Under the paint tank of a spraying robot lies a bay with the pump. This part closes the bay's front and lets three lines through. Measure from the cabinet wall on its left and from the bay walls' lower edge.

- Two square steel posts stand behind it, 20 mm wide, with their middles at 28 and 318 mm. It is fixed to them for good.
- On the right, a removable wall has its inner face at 328 mm and must slide off freely.
- The tank's floor ends 255 mm up.
- Pressure hose at 234 across, 50 up: its 20 mm ferrule sits in a rubber grommet, and its nut, 27 mm across flats, must come out forward.
- A 4 mm lead in a grommet for a 10 mm hole: 254 across, 140 up.
- Drain fitting with a G1/2 thread: 288 across, 40 up.
- Splashes of paint and water; 150 a year.

A flat sheet is enough here, since the two posts carry it and only the drain valve hangs on it. I laser it from 2 mm DC01, which welds to the posts and is painted with the cabinet.

It is 327.5 mm wide, so 0.5 mm stays free beside the removable wall, and 255 mm high, level with the top of the tank's floor.

The holes follow what must pass:

- 32 mm for the pressure hose. The nut measures 27 / cos 30° = 31.2 mm over its corners, so it can be drawn out forward once the grommet is off. A hole cut just for the ferrule would trap it.
- 10 mm for the lead's grommet.
- 21.5 mm for the drain. The G1/2 thread is 20.96 mm across, and the fitting's own nut covers the rest.

All three are cut in the same pass as the outline, so their places need no marking out.

The part in FreeCAD (millimetres):

```python
"""Bay front.

The cabinet wall lies at y = 20, and z = 0 is the bay walls' lower edge. The constants give heights above the ground, where that edge lies at CAB_Z."""

import FreeCAD as App
import Part
from FreeCAD import Vector

CAB_FRONT = 60
CAB_RIGHT = 20
CAB_Z = 355
CAB_T = 2
BAY_RIGHT = 350
BAY_TOP = 610
GROMMET_LARGE = 32
GROMMET_SMALL = 10
DRAIN_AT = (158, 308)
DRAIN_Z = 395
DRAIN_HOLE = 21.5
OUTLET_Y = 254
PRESSURE_Z = 405
VALVE_LEAD_AT = (274, 495)


def box(x0, x1, y0, y1, z0, z1):
    return Part.makeBox(x1 - x0, y1 - y0, z1 - z0, Vector(x0, y0, z0))


def rod(d, x0, x1, y, z):
    """A round hole's cylinder along x."""
    return Part.makeCylinder(d / 2, x1 - x0, Vector(x0, y, z), Vector(1, 0, 0))


def make_bay_front():
    front = box(CAB_FRONT, CAB_FRONT + CAB_T, CAB_RIGHT, BAY_RIGHT - CAB_T - 0.5, 0, BAY_TOP - CAB_Z)
    holes = [
        rod(GROMMET_LARGE, CAB_FRONT, CAB_FRONT + CAB_T, OUTLET_Y, PRESSURE_Z - CAB_Z),  # the pump's union
        rod(GROMMET_SMALL, CAB_FRONT, CAB_FRONT + CAB_T, VALVE_LEAD_AT[0], VALVE_LEAD_AT[1] - CAB_Z),  # the 4 mm lead's grommet
        rod(DRAIN_HOLE, CAB_FRONT, CAB_FRONT + CAB_T, DRAIN_AT[1], DRAIN_Z - CAB_Z),  # the drain's bulkhead
    ]
    return front.cut(holes)


result = make_bay_front()
Part.show(result)
```
